A camera looks out through a painted plastic fascia and needs a clear window that keeps rain out. The fascia is 4 mm thick, slightly curved, with an opening 46 mm wide and 36 mm high and corners of 9 mm radius. The window goes behind it, held by a bed of flexible adhesive that evens out the curve. Around the opening's centre, 36 mm to each side and 30 mm up and down are free. The camera's lens, 22 mm across, comes within 5.8 mm of the plane of the window's outer face, and must not touch the window. The window is wiped often and stands in sun and rain. Twelve a year will do.

For a clear view I want an undistorted sheet, so the window is flat and the adhesive takes up the fascia's curve. Clear 3 mm acrylic resists sunlight, and laser cutting leaves a smooth edge with no tool to pay off.

The thickness leaves 2.8 mm to the lens. A 3 mm sheet across so small an opening is also stiff enough for wiping.

The window measures 62 by 48 mm. That laps the opening by 8 mm at each side and 6 mm above and below, enough width for a continuous seal, and it stays inside the free area. The cut edges are hidden behind the fascia.

The corners have a 12 mm radius, small enough that the lap stays generous round the corner, and there is no sharp point to chip or to start a crack. There are no holes, since the adhesive holds the window.

CAD program (OpenSCAD, mm):

```openscad
// Camera window.

$fn = 96;

GLAZING = 3;
CAMERA_W = 46;
CAMERA_H = 36;

// A rounded rectangle about the origin.
module oblong(width, height, radius) {
    offset(r = radius)
        square([width - 2 * radius, height - 2 * radius], center = true);
}

translate([0, 0, -GLAZING])
    linear_extrude(height = GLAZING)
        oblong(CAMERA_W + 16, CAMERA_H + 12, 12);
```
